A survey drone of 16.4 kg loaded stands on two of these, one on each side. Each is held by two leg joints, 90 mm in front of and behind its middle; a joint is 36 mm long, bored 12.2 mm, and takes an M3 cross bolt. Rubber caps for a 12 mm end, 15 mm deep, touch the ground first, and the joints follow 0.5 mm later. A leg pushes down with up to about 240 N in a hard landing. While the aircraft is being rigged on a 10° slope, its centre of mass can lie 140 mm off the middle and 400 mm up, and it must not tip. Gravel, mud and stones are usual. The yearly number is 120.

Tipping sets the length. The slope moves the weight 400 × tan 10° = 71 mm, so support is needed 140 + 71 = 211 mm from the middle. At 460 mm the skid reaches 230 mm each way.

Joints and caps both want a plain 12 mm round, so it is 6061-T6 tube with a 1 mm wall, sawn, cross-drilled 3.2 mm at ±90 mm in a jig, and anodised.

Standing, each end carries about 40 N, some 115 mm beyond its joint. With a section modulus of 88 mm³ that is 40 × 115 / 88 = 52 MPa. On flat ground a landing is no worse for the tube, because the joints touch down and take over.

A stone right under a cap is different: 240 × 115 / 88 = 314 MPa, above the alloy's yield of about 240. The tube then bends. I accept that, since it is a plain length of tube and two bolts release it.

CAD program (CadQuery, mm):

```python
"""Skid."""

import cadquery as cq

LEG_D = 12
LEG_Y = 90
SKID_L = 460
SKID_WALL = 1


def tube(d, wall, length):
    return cq.Workplane("XY").circle(d / 2).circle(d / 2 - wall).extrude(length)


CROSS_BOLT_D = 3.2

cross_bolts = (
    cq.Workplane("YZ")
    .pushPoints([(0, LEG_Y), (0, -LEG_Y)])
    .circle(CROSS_BOLT_D / 2)
    .extrude(LEG_D, both=True)
)

result = (
    tube(LEG_D, SKID_WALL, SKID_L)
    .translate((0, 0, -SKID_L / 2))
    .cut(cross_bolts)
)
```
